- Shaft for a motor that turns clockwise, seen from above, and drives a propeller directly. 2,000 a year.
- Datum: the motor's mounting face; heights upward, in mm.
- Runs in two 5 mm bearings, at 0.3 to 3.3 and 5.9 to 8.9. Their inner rings are 6.2 across. A shim lies under the lower one, from 0 to 0.3.
- Grips the bell's hub, 5.00 bore, from 9.8 to 13.8.
- Centres the propeller's hub, 5.00 bore, from 13.8 to 17.6. A 0.8 washer lies on top.
- An M3 clamp screw comes from above, down to 8.4. Its thread may have either hand.
- The arm under the motor is 4 thick, with an 8 mm hole for whatever holds the shaft in.
- Carries 11.2 N upward and 0.147 N m. The rotor must slide in from above.

Drag on the clockwise propeller acts anticlockwise and would undo a right-hand screw, so the M3 thread in this shaft is left-hand. The steel is 420 stainless, turned, tempered and ground: it must resist wear and rust, and hold fits of a hundredth.

One nominal 5 mm has three ground sizes. The journal is 4.99 mm, to slide through the bearings. The bell's seat is 5.02 mm, to grip. The pilot is 4.98 mm, to centre the propeller and still let it turn enough to wind the screw tight.

A collar rests on the upper bearing. Its first 0.4 mm is only 6.2 mm across, so it touches the inner ring and not the shield. A groove below the shim, 3.2 mm at its root, takes a spring clip; thrust stresses it to 11.2 / 8 = 1.4 MPa.

The top ends at 16.6 mm, 1 mm under the washer, so the screw clamps the hub and not the shaft. The thread is 9.6 mm deep, 1.4 mm deeper than the screw reaches.

CAD program (build123d, mm):

```python
"""Shaft left-hand. For the rotors that turn clockwise, whose drag would undo a right-hand thread."""

import math
from build123d import *

M3_CORE = 2.5
BELL_SHOULDER = 9.8
BELL_TOP = 13.8
BEARING_W = 3
BEARING_LAND = 6.2
SHIM_T = 0.3  # picked in steps of 0.05 to take up the end play
BEARING_Z = (SHIM_T, 5.9)
COLLAR_Z, COLLAR_STEP, COLLAR_D = BEARING_Z[1] + BEARING_W, 0.4, 7.5
SHAFT_D = 5
JOURNAL_D, SHAFT_PRESS, PILOT_D = SHAFT_D - 0.01, SHAFT_D + 0.02, SHAFT_D - 0.02  # slides in the bearings, grips the bell, centres the propeller
SHAFT_END, SHAFT_TOP, SHAFT_THREAD, SHAFT_DRILL = -1.6, 16.6, 9.6, 10.4  # its top ends inside the propeller's hub, clear of the washer and of the upper end of the clamp screw's thread
CLIP_D = 3.2
CLIP_GROOVE = 0.65
LEAD_IN = 0.3


def turned(profile):
    """The half section (radius, height) of a round piece."""
    with BuildSketch(Plane.XZ) as section:
        Polygon(*profile, align=None)
    return section.sketch


SHAFT_JOURNAL = [(JOURNAL_D / 2 - LEAD_IN, SHAFT_END), (JOURNAL_D / 2, SHAFT_END + LEAD_IN), (JOURNAL_D / 2, COLLAR_Z)]
SHAFT_COLLAR = [(BEARING_LAND / 2, COLLAR_Z), (BEARING_LAND / 2, COLLAR_Z + COLLAR_STEP), (COLLAR_D / 2, COLLAR_Z + COLLAR_STEP), (COLLAR_D / 2, BELL_SHOULDER)]
SHAFT_UPPER = [(PILOT_D / 2 - LEAD_IN, SHAFT_TOP), (PILOT_D / 2, SHAFT_TOP - LEAD_IN), (PILOT_D / 2, BELL_TOP), (SHAFT_PRESS / 2, BELL_TOP - LEAD_IN), (SHAFT_PRESS / 2, BELL_SHOULDER)]

point = SHAFT_TOP - SHAFT_DRILL
hole = [(1.5, SHAFT_TOP), (1.5, SHAFT_TOP - SHAFT_THREAD), (M3_CORE / 2, SHAFT_TOP - SHAFT_THREAD), (M3_CORE / 2, point), (0, point - M3_CORE / 2 * math.tan(math.radians(20)))]
with BuildPart() as part:
    revolve(turned([(0, SHAFT_END), *SHAFT_JOURNAL, *SHAFT_COLLAR, *SHAFT_UPPER[::-1], *hole]), Axis.Z)
    revolve(turned([(CLIP_D / 2, -CLIP_GROOVE), (SHAFT_D, -CLIP_GROOVE), (SHAFT_D, 0), (CLIP_D / 2, 0)]), Axis.Z, mode=Mode.SUBTRACT)

result = part.part
```
